Behind a mower's wheel motor sit a brake and an angle sensor, in a bay that gets wet. They need a housing; 300 a year.

Measured from the motor's end face, z away from the motor:
- End face: 140 mm across, with four holes for M5 on a 128 mm circle, the first 45° round from the release spindle.
- Brake: 103 mm across and 42.8 deep, with two small stops up to z = 46.8 and the heads of its three M5 screws up to z = 47.8.
- Brake release: a 10 mm spindle, 34 mm off the centre, which turns by hand 30° each way and carries its lever from z = 66.
- Motor shaft: its end magnet stops at z = 41. The sensor, 28 mm across and 10.5 thick with two M3 threads 20 mm apart, must face it on centre with a gap of about 1.5 mm.
- One 7 mm cable leaves on the side away from the spindle.

No load but splashes, knocks in service and the pull of the cable.

The sensor fixes the depth: 41 + 1.5 + 10.5 puts its seat in the end at z = 53. With 3 mm of metal behind the seat the cover is 56 mm long, and leaves 10 mm to the release lever.

It is turned from aluminium 6061. At 300 a year a casting tool would hardly pay, and turning squares the sensor's seat to the flange in one clamping. Aluminium also leaves the magnet's field alone. The 106 mm bore clears the brake by 1.5 mm all round, and the wall is 3 mm. A 140 × 4 mm flange matches the motor's face and takes four M5 screws.

The end is 4 mm thick and has a 19 mm hole, reamed for a 10 × 19 shaft seal round the release spindle. The seal is 4 mm wide, and a 3 mm end would leave a quarter of it without a seat. Opposite it, 32 mm off centre, a 12.5 mm hole takes an M12 cable gland. Two 3.4 mm holes hold the sensor from outside.

The screws alone would not keep the sensor on centre. The M5 screws have 0.25 mm of play to each side in their 5.5 mm holes and the M3 screws 0.2 mm in theirs, so the sensor could stand 0.45 mm off the shaft; such sensors commonly allow about 0.25 mm.

So a 28.1 mm recess, 1 mm deep, is turned in the middle of the end. Turned to between 28.05 and 28.1 mm, it holds the sensor within 0.05 mm of its centre, with the seat at z = 53. The flange's rim is turned in the same clamping, to between 139.95 and 140 mm, and a ring round it and the motor's 140 mm rim holds the two in line while the M5 screws are tightened. The ring's bore is 140.05 mm at most, so each rim can lie 0.05 mm off in it. The motor's designer is asked for the same limits on the motor's rim, and for its centre within 0.05 mm of the shaft's. The sensor then stands at most 4 × 0.05 = 0.2 mm off. The flange and the heads of the M3 screws go on with sealant, as water would creep in there.

The model, in FreeCAD:

```python
"""Brake cover. Stands on z = 0, its open end."""

import math

import FreeCAD as App
import Part
from FreeCAD import Vector

CLEAR = {3: 3.4, 4: 4.5, 5: 5.5, 6: 6.6, 8: 9, 10: 11, 12: 13.5}
CASE_D = 140  # 139.95 to 140, turned in one clamping with the sensor's recess
CASE_PCD = 128
COVER_D = 112
COVER_L = 56
COVER_GLAND = (0, -32)
RELEASE_R = 34
RELEASE_SEAL = 19
COVER_END = 4  # the seal's full width
SENSOR_SEAT = (28.1, 1)  # the recess that centres the sensor: bore (28.05 to 28.1), depth


def polar(r, angle):
    return r * math.cos(math.radians(angle)), r * math.sin(math.radians(angle))


def circle(pcd, count, start=0):
    return [polar(pcd / 2, start + k * 360 / count) for k in range(count)]


def section(*corners):
    """Half the section of a turned piece through corners (diameter, z) or (diameter, z, chamfer)."""
    spots, points = [Vector(c[0] / 2, 0, c[1]) for c in corners], []
    for k, (c, spot) in enumerate(zip(corners, spots)):
        if len(c) > 2:
            for n in (k - 1, (k + 1) % len(spots)):
                points.append(spot + (spots[n] - spot).normalize() * c[2])
        else:
            points.append(spot)
    return Part.Face(Part.makePolygon(points + points[:1]))


def holes(d, low, high, places=((0, 0),)):
    return [Part.makeCylinder(d / 2, high - low, Vector(x, y, low)) for x, y in places]


half = section((COVER_D - 6, 0, 0.5), (CASE_D, 0, 0.5), (CASE_D, 4, 1), (COVER_D, 4), (COVER_D, COVER_L, 2), (0, COVER_L), (0, COVER_L - COVER_END), (COVER_D - 6, COVER_L - COVER_END, 1))
cover = Part.makeSolid(half.revolve(Vector(0, 0, 0), Vector(0, 0, 1), 360))
cover = cover.cut(holes(CLEAR[5], 0, 4, circle(CASE_PCD, 4, 45)))
cover = cover.cut(holes(SENSOR_SEAT[0], COVER_L - COVER_END, COVER_L - COVER_END + SENSOR_SEAT[1]))
cover = cover.cut(holes(CLEAR[3], COVER_L - COVER_END, COVER_L, circle(20, 2)))
cover = cover.cut(holes(12.5, COVER_L - COVER_END, COVER_L, [COVER_GLAND]))
cover = cover.cut(holes(RELEASE_SEAL, COVER_L - COVER_END, COVER_L, [(0, RELEASE_R)]))

result = cover.removeSplitter()
Part.show(result)
```
